Two moulded halves of a 400 V switch housing are drawn together by four M4 steel screws, and at each screw this part keeps the halves in line where they meet. Each half has a pocket round the screw, 7.7 mm deep from the joint face, 6.2 mm wide at its mouth and 6.04 mm at its floor. Live copper lies in the same joint, while the screws are earthed, so the part must also close the direct path along the joint to the screw. The moving contacts drag on one housing with up to 125 N, shared by four of these. Eight per switch make 12,000 a year, and they sit near arcs and warm copper.

The part must be an insulator that keeps its shape in the heat, so I choose G10 glass-epoxy laminate. Tube of 6 mm outside and 4.2 mm inside fits both the pocket and the screw, and sawing it to length needs no mould. It must be ordered to size, though: common 6 mm tube has a 4 mm bore, which leaves an M4 screw no room, and its outside may be 0.1 mm over. Such a tube would stick 4.8 mm down each pocket and hold the housing open, so the outside is to be ground to 6 mm, +0/−0.05.

The length is 15 mm. The two pockets together are 15.4 mm deep, so the housing closes on its own faces and never on the tube's ends. The 6 mm outside still enters the narrow floor of the tapered pocket, with 0.04 mm to spare. The wider mouths set how well it locates: the tube can lean until it meets both, so the halves can lie 0.2 mm out of line, or 0.25 mm with the thinnest tube. That is too much: the slider that carries the moving contacts has only 0.2 mm of side play between the halves, so they could pinch it. The pockets must change, not the tube. With 0.25° of draft in place of 0.6° they can be 6.1 mm wide at the mouth and 6.03 mm at the floor, which the tube still enters, and the halves then lie at most 0.15 mm out of line.

The load is small: 125 / 4 = 31 N on a section of 14.4 mm² is 2.2 MPa in shear.

The model, in build123d:

```python
"""Dowel tube."""

from functools import cache
from build123d import *

DOWEL = (6, 4.2, 15)
UP = (Align.CENTER, Align.CENTER, Align.MIN)
CUT = Mode.SUBTRACT


def rod(d, z0, z1, places=((0, 0),), mode=Mode.ADD):
    with Locations(*places), Locations((0, 0, z0)):
        Cylinder(d / 2, z1 - z0, align=UP, mode=mode)


def bore(d, z0, z1, places=((0, 0),)):
    rod(d, z0, z1, places, CUT)


@cache
def ring(outside, inside, height):
    with BuildPart() as part:
        rod(outside, 0, height)
        bore(inside, 0, height)
    return part.part


result = ring(*DOWEL)
```
